At the front end of each stator tooth in a servo motor, flat copper wire has to turn round the steel without touching it. This part does that, and guides the layers during winding. Measured from the motor's axis, the tooth's neck runs from 16.3 to 23.9 mm and is 5.2 mm wide. Two 1.3 mm holes in the steel, at 25.6 mm and 4 mm apart, are there to locate it. Paper liners 0.2 mm thick keep the wire off the neck's sides, and stand 2 mm out past the steel at this end. The wire piles up 4.3 mm high. The next teeth stand at 40 degrees on each side, with the same part on them. The housing's bore around it is 55 mm, the stator's bore inside is 30.8 mm, and 10 mm is free in front of the steel. The winding runs at 325 V and gets hot. With nine in a motor, we need 180,000 a year.

I mould it in flame-retardant PA6 with 30% glass, which stays stiff under the wire's tension when hot. It parts at the face that lies on the steel.

A saddle 5.2 mm wide and 2.8 mm high carries the wire, with its upper edges rounded to 0.8 mm so that the enamel isn't bent over a sharp corner. Cheeks 7.2 mm high stand at both ends of it, just above the 2.8 + 4.3 = 7.1 mm that saddle and wire need. They are about as wide as the coil, so they hold every layer.

The outer cheek stops 0.1 mm short of the line between two teeth, so neighbours stay 0.2 mm apart when the ring closes. The corners of its back follow a 27.2 mm radius, 0.3 mm inside the housing. Two 1.2 mm pegs, 2 mm long, drop into the tooth's holes. The cheeks have 0.5° of draft.

CAD program (build123d, mm):

```python
"""Tooth insulator. A saddle between two cheeks as wide as the coil; two pegs locate it on the tooth."""

from math import cos, radians, tan
from build123d import *

TEETH = 9
STATOR_BORE = 30.8
TOOTH_W = 5.2
SHOE = 16.3
YOKE = 23.9
PEG_D, PEG_L, PEG_R, PEG_PITCH = 1.2, 2, 25.6, 4
SADDLE_H = 2.8
SADDLE_R = 0.8
CHEEK_H = 7.2
CHEEK_T = 2.7
CHEEK_R = 27.2
SLOT_GAP = 0.1
PITCH = 360 / TEETH
STANDING = (Align.CENTER, Align.CENTER, Align.MIN)


def outline(corners, plane=Plane.XY):
    """A polygon; a third number rounds its corner."""
    with BuildSketch(plane) as sketch:
        Polygon(*[c[:2] for c in corners], align=None)
        for x, y, r in (c for c in corners if len(c) == 3):
            fillet(sketch.vertices().sort_by_distance((x, y, 0))[0], r)
    return sketch.sketch


def symmetric(*side):
    """An outline mirrored about X, from the corners above it, left to right."""
    return outline([(x, -y, *r) for x, y, *r in side] + list(side[::-1]))


def slot_side(x, gap):
    """The y at x that stays a gap short of the slot's middle."""
    return x * tan(radians(PITCH / 2)) - gap / cos(radians(PITCH / 2))


inner, outer, w = STATOR_BORE / 2 + 0.05, YOKE + CHEEK_T, TOOTH_W / 2
with BuildPart() as part:
    with BuildSketch():
        add(symmetric((YOKE, slot_side(YOKE, SLOT_GAP)), (outer, slot_side(outer, SLOT_GAP))))
        Circle(CHEEK_R, mode=Mode.INTERSECT)
        add(symmetric((inner - 0.3, slot_side(inner - 0.3, 0.3)), (SHOE, slot_side(SHOE, 0.3))))
        Circle(inner, mode=Mode.SUBTRACT)
    extrude(amount=CHEEK_H, taper=0.5)
    with BuildSketch(Plane.YZ.offset(SHOE - 0.3)):
        add(outline([(-w, 0), (w, 0), (w, SADDLE_H, SADDLE_R), (-w, SADDLE_H, SADDLE_R)]))
    extrude(amount=YOKE - SHOE + 0.6)
    with Locations((PEG_R, 0, -PEG_L)), GridLocations(0, PEG_PITCH, 1, 2):
        Cylinder(PEG_D / 2, PEG_L, align=STANDING)

result = part.part
```
